- Six of these per ham stand, 9,000 a year, are the still plates in a greased friction lock; bronze plates rock between them.
- Datum: the axle's axis.
- Bush: 14.04 mm across, turning inside this part.
- Bracket floor: flat, 37 mm below the axis. It alone must stop the plate from turning.
- Two nuts on the floor leave 88 mm free between them, centred under the axle.
- Overhead, the arm's underside passes 11 mm from the axis and rocks 33.5 degrees to each side.
- The stack leaves at most 1.7 mm of thickness for each plate.
- Each plate takes up to 5.7 Nm of friction torque and a squeeze of 9 kN over a ring 14 to 20 mm across.
- Salt and ham fat get in.

The floor can only push up, so the plate resists turning by standing on two feet set wide apart. It is 64 mm long. An arch of 22 mm radius leaves a foot at each end, 7 mm of it flat, so a slight crown in the floor can't make it rock. At about 30 mm from the axis, 5.7 Nm puts some 190 N on one foot.

The top has to let the arm rock. Its nose is a 10 mm radius about the axle, 1 mm under the arm, and the flanks fall away at 34 degrees, just steeper than the arm's 33.5.

At 9,000 a year a small blanking tool pays, cutting outline and hole in one stroke. Corners are rounded to 1.5 mm for it, and the thinnest web, over the 14.3 mm hole, is 2.85 mm, nearly twice the thickness. The sheet is 1.5 mm 304 stainless: it stands salt far better than plain steel and runs well against greased bronze. Brine left between the plates can still pit it, so the pack must be kept greased. Tumbling takes off the burr.

The model, in CadQuery:

```python
"""Fixed leaf."""

from math import cos, radians, tan
import cadquery as cq

BRACKET_T = 3
AXLE_H = 40
AXLE_BUSH_HOLE = 14
LEAF_HOLE = AXLE_BUSH_HOLE + 0.3
FIXED_T = 1.5
FIXED_L, FIXED_NOSE, FIXED_SLOPE, FIXED_ARCH, LEAF_CORNER = 64, 10, 34, 22, 1.5

foot, peak = BRACKET_T - AXLE_H, FIXED_NOSE / cos(radians(FIXED_SLOPE))
eave = peak - FIXED_L / 2 * tan(radians(FIXED_SLOPE))
leaf = (
    cq.Workplane("XY")
    .moveTo(-FIXED_L / 2, foot)
    .lineTo(-FIXED_ARCH, foot)
    .threePointArc((0, foot + FIXED_ARCH), (FIXED_ARCH, foot))
    .lineTo(FIXED_L / 2, foot)
    .lineTo(FIXED_L / 2, eave)
    .lineTo(0, peak)
    .lineTo(-FIXED_L / 2, eave)
    .close()
    .extrude(FIXED_T)
    .edges("|Z and (not >Y)")
    .fillet(LEAF_CORNER)
    .edges("|Z and >Y")
    .fillet(FIXED_NOSE)
    .faces(">Z")
    .workplane(origin=(0, 0, 0))
    .hole(LEAF_HOLE)
)

result = leaf
```
